This frame is the backbone and push handle of a refrigerant cart, 2,000 a year, and takes a 300 N pull at the grip, fore and aft or upward. Heights are from the ground, depths forward of the cabinet's rear wall, widths from the centreline: the cabinet floor rests on it at 283.9 mm; a lower loop of 31.75 mm tube lies under it, axes 236.3 high and 229 out, from depth -228, where caps close both, to -10; cross members meet it at depths 3 and 126, and two lugs at height 937, depth 178 tie it to a cabinet front leaning back 10°. The handle must clear a 466 mm wide head, whose top rises rearward at 20° from height 1,062 at depth 117 to depth -98, leave its 420 mm panel open, and stay within 750 wide, 650 deep and 1,350 high.

One S235 tube, 31.75 × 1.5 mm, forms rails, uprights and handle, so the loaded corners at the front have no joint. It is bent over a mandrel, with six bends of the same 80 mm radius, 2.5 tube diameters.

The rails lie 458 mm apart between centres, straight above the lower loop. The uprights lean back 10° with the cabinet. The handle arms rise at 20°, parallel to the head and 3 mm above it, and leave 426 mm between them for the 420 mm panel. The grip is 1,192 mm high and passes 70 mm behind the head.

A 300 N pull puts 150 N on each side. Taking the whole 1.05 m from rail corner to grip as the lever gives 157 N·m / 1,030 mm³ = 153 MPa, against a yield of 235 MPa. A hard pull to the rear may still close the 3 mm gap, which has to be tested.

CAD program (FreeCAD, mm):

```python
"""Main frame. Its z = 0 is the rails' axis, 268 above the ground."""

import math
import FreeCAD as App
import Part
from FreeCAD import Vector

TUBE_D, TUBE_WALL, TUBE_BEND = 31.75, 1.5, 80
RAIL_X, RAIL_Z, RAIL_END, RAIL_FRONT = 229, 268, -228, 312
LEAN, SLOPE, KNEE_Z, HANDLE_L = 10, 20, 1062, 379
KNEE_Y = RAIL_FRONT - (KNEE_Z - RAIL_Z) * math.tan(math.radians(LEAN))
GRIP = (KNEE_Y - HANDLE_L * math.cos(math.radians(SLOPE)), KNEE_Z + HANDLE_L * math.sin(math.radians(SLOPE)))


def swept(path, start, direction, d):
    section = Part.Wire([Part.makeCircle(d / 2, start, direction)])
    return path.makePipeShell([section], True, False)


def bent(points, radius, d, bore):
    edges = []
    start = points[0]
    for before, corner, after in zip(points, points[1:], points[2:]):
        u = (before - corner).normalize()
        v = (after - corner).normalize()
        half = u.getAngle(v) / 2
        setback = radius / math.tan(half)
        middle = corner + (u + v).normalize() * (radius / math.sin(half) - radius)
        arc_start = corner + u * setback
        arc_end = corner + v * setback
        edges.append(Part.LineSegment(start, arc_start).toShape())
        edges.append(Part.Arc(arc_start, middle, arc_end).toShape())
        start = arc_end
    edges.append(Part.LineSegment(start, points[-1]).toShape())
    path = Part.Wire(edges)
    direction = points[1] - points[0]
    return swept(path, points[0], direction, d).cut(swept(path, points[0], direction, bore))


def hoop(side):
    """Corners of a frame tube that runs up one side through the points (y, z), crosses over and comes back."""
    return [Vector(-RAIL_X, *point) for point in side] + [Vector(RAIL_X, *point) for point in side[::-1]]


FRAME_PATH = hoop([(RAIL_END, 0), (RAIL_FRONT, 0), (KNEE_Y, KNEE_Z - RAIL_Z), (GRIP[0], GRIP[1] - RAIL_Z)])

frame = bent(FRAME_PATH, TUBE_BEND, TUBE_D, TUBE_D - 2 * TUBE_WALL)

result = frame
Part.show(result)
```
